- Tread of a driven wheel on a restaurant robot; 4,000 a year.
- It sits on an aluminium hub 40 mm wide. The hub's diameter tapers from 133.7 mm at the inboard face to 132.3 mm at the outboard one. Six round lugs, 8.4 mm tapering to 7 mm in diameter, stand half out of it on a 136 mm circle. One small flat pad reaches 67 mm from the axis at the inboard edge.
- The axle runs 82.5 mm above the floor, inside a guard of 90 mm radius whose centre lies 7.5 mm above the axle.
- Load: 230 N in normal use, 600 N for a moment if the robot is tipped onto one side. Peak torque is 13 N·m.
- Tiles, often wet, and door sills of 8 mm. Nobody in a restaurant will pump or patch it.

With no one to look after it, the tyre is solid. Natural rubber grips tile well and is moulded to shape. The axle's height fixes the diameter at 165 mm, which leaves 16 mm of rubber over the hub to soften sills.

The bore copies the hub's taper, pad and six lugs. The tyre is pushed on from the narrower, outboard side and bonded. The lugs also key it: 13 N·m at 68 mm radius is 191 N, or 32 N on each, so the torque doesn't rest on the glue alone. More than 10 mm of rubber covers them at mid-tread.

The tread is as wide as the hub, 40 mm. It is crowned by 1.2 mm, so the middle carries first and the wheel scrubs less when the robot turns on the spot. The edges are rounded to 4 mm.

The part in OpenSCAD (millimetres):

```openscad
// Tyre. Z runs outboard along the axle; the hub's inboard face lies at z = -18.

$fn = 96;
eps = 0.01;

TYRE_D = 165;
TYRE_W = 40;
HUB_D = 133;
HUB_BORE = 124;
HUB_FROM = -18;
HUB_TO = 22;
HUB_PCD = 136;

GATE_W = 18;  // the flat where a casting is gated
GATE_Y = HUB_D / 2 + 0.5;

r = TYRE_D / 2;
middle = HUB_FROM + TYRE_W / 2;
crown = 1.2;  // drop of the tread from its middle to its edges
shoulder = 4;  // fillet between tread and sidewall
steps = 24;

// A drafted round boss through the hub's width; tip is its far diameter.
module peg(d, tip) {
    length = HUB_TO - HUB_FROM;
    grow = eps * (d - tip) / length;
    translate([0, 0, HUB_FROM - eps])
        cylinder(h = length + 2 * eps, d1 = d + grow, d2 = tip - grow);
}

module hub_body() {
    peg(HUB_D + 0.7, HUB_D - 0.7, $fn = 360);
    for (k = [0:5])  // they key the tyre
        rotate(k * 60)
            translate([HUB_PCD / 2, 0, 0])
                peg(8.4, 7);
    translate([-GATE_W / 2, HUB_BORE / 2, HUB_FROM - eps])
        cube([GATE_W, GATE_Y - HUB_BORE / 2, 2.4 + eps]);
}

function arc(x, y, radius, from, to) =
    [for (i = [0:steps])
        let (a = from + (to - from) * i / steps)
            [x + radius * cos(a), y + radius * sin(a)]];

module section() {
    tread_r = (pow(TYRE_W / 2, 2) + pow(crown, 2)) / (2 * crown);
    tread_x = r - tread_r;
    rise = TYRE_W / 2 - shoulder;
    a = asin(rise / (tread_r - shoulder));  // where the tread meets the fillets
    shoulder_x = tread_x + (tread_r - shoulder) * cos(a);
    tread = arc(tread_x, middle, tread_r, -a, a);

    polygon(concat(
        [[60, HUB_FROM + TYRE_W], [60, HUB_FROM]],
        arc(shoulder_x, middle - rise, shoulder, -90, -a),
        [for (i = [1:steps - 1]) tread[i]],
        arc(shoulder_x, middle + rise, shoulder, a, 90)
    ));
}

difference() {
    rotate_extrude($fn = 360) section();
    hub_body();
}
```
